- Holds a drone's main battery socket on one leg, where the user pulls the plug after each flight.
- Datum: the leg's axis at the socket's mid-height; x away from the drone, y rearward, z up the leg.
- The leg is a 25 mm tube. The holder must slide on from below and be set by hand tools.
- The socket's body is 15 mm in x, 30 mm in z and 22 mm deep in y, with 3.2 mm corner radii. Its 2 mm flange, 48 mm long, faces forward and takes two M3 screws at z ±20.
- The plug goes in and out from the rear, with up to 100 N.
- Above z 17.3 the leg is covered by a round fitting of 31 mm diameter.
- On the -x side is the tank, rotationally moulded in polyethylene. Its flank runs parallel to the leg, 14.5 mm from the leg's axis, up to z -23, and from there rounds away into the tank's top at a 14 mm radius. The tank is fitted after the holder.
- Outdoors, spray. 300 a year.

With one a machine, 300 a year, a mould with cores in two directions wouldn't pay. Printing in PA12 powder makes the ring, its slit and the socket's window in one piece.

The ring is 31 mm outside with a 25.3 mm bore, and 30 mm high, from z -13 to z 17, so it ends just under the fitting above. Two M3 screws through ears at the rear draw its 2.5 mm slit shut. They must hold the plug's pull, which acts 26.5 mm from the leg: 2.7 N m, or 212 N of friction at the tube.

That distance lets the socket's frame, 20 mm wide and 48 mm tall, pass the fitting with 1 mm to spare. The frame is 18 mm deep, and its window is 0.4 mm larger than the socket each way. Two 3.4 mm holes pass the flange's screws. A small chamfer at the top of the bore helps it onto the leg.

The tank's shoulder sets the ring's lower end. A ring down to z -17 would clear it by only 0.4 mm. A moulded tank of this width can be 1% out, or 1.6 mm on each side, so the two might rub. The ring and its ears therefore end 4 mm higher, at z -13, which leaves 2.5 mm.

The model, in CadQuery:

```python
"""Plug holder."""

import math
import cadquery as cq

CLEAR = {3: 3.4, 4: 4.5, 5: 5.5, 6: 6.6}
LEAD_IN = 0.6  # chamfer at the mouth of a socket or bore
MAIN_PLUG = (30, 15, 22, 15, 0)
MAIN_SCREW, MAIN_EARS = 20, 48  # the main socket's flange: its screws' distance from the middle, and its length
LEG_D = 25
HOLDER_FOOT, HOLDER_TOP = -13, 17  # the ring's ends: its foot stays off the tank's shoulder, its top off the fitting above
HOLDER_D = 31
HOLDER_EAR = 20
HOLDER_OUT = 26.5
PINCH_W = 11.5
PINCH_SLIT = 2.5
PINCH_BORE = LEG_D + 0.3
HOLDER_W, PLUG_CORNER = 18, 3.2


def pinch_ring():
    """A slit ring for a leg, with a lug along x and ears for a screw along y."""
    height = HOLDER_TOP - HOLDER_FOOT
    foot = cq.Workplane("XY", origin=(0, 0, HOLDER_FOOT))
    lug = foot.box(HOLDER_OUT, HOLDER_W, height, centered=(False, True, False))
    ears = (
        foot.box(PINCH_W, HOLDER_EAR + 4, height, centered=(True, False, False))
        .edges("|Z and >Y")
        .fillet(1)
    )
    slit = foot.center(0, HOLDER_EAR).box(PINCH_SLIT, HOLDER_EAR, height, centered=(True, True, False))
    return (
        foot.circle(HOLDER_D / 2)
        .extrude(height)
        .union(lug)
        .union(ears)
        .edges("|Z")
        .filter(lambda e: abs(math.hypot(e.Center().x, e.Center().y) - HOLDER_D / 2) < 1e-3)
        .fillet(2)
        .faces(">Z")
        .workplane(origin=(0, 0, HOLDER_TOP))
        .cskHole(PINCH_BORE, PINCH_BORE + 2 * LEAD_IN, 90)
        .cut(slit)
    )


def make_plug_holder():
    middle = cq.Workplane("XY", origin=(HOLDER_OUT, 0, 0))
    flange = middle.box(MAIN_PLUG[1] + 5, HOLDER_W, MAIN_EARS).edges("|Y").fillet(4)
    socket = (
        middle.box(MAIN_PLUG[1] + 0.4, 2 * HOLDER_W, MAIN_PLUG[0] + 0.4)
        .edges("|Y")
        .fillet(PLUG_CORNER + 0.2)
    )
    pinch_screws = (
        cq.Workplane("YZ")
        .pushPoints([(HOLDER_EAR, s * 9) for s in (1, -1)])
        .circle(CLEAR[3] / 2)
        .extrude(PINCH_W, both=True)
    )
    flange_screws = (
        cq.Workplane("XZ")
        .pushPoints([(HOLDER_OUT, s * MAIN_SCREW) for s in (1, -1)])
        .circle(CLEAR[3] / 2)
        .extrude(HOLDER_W, both=True)
    )
    return pinch_ring().union(flange).cut(socket).cut(pinch_screws).cut(flange_screws)


result = make_plug_holder()
```
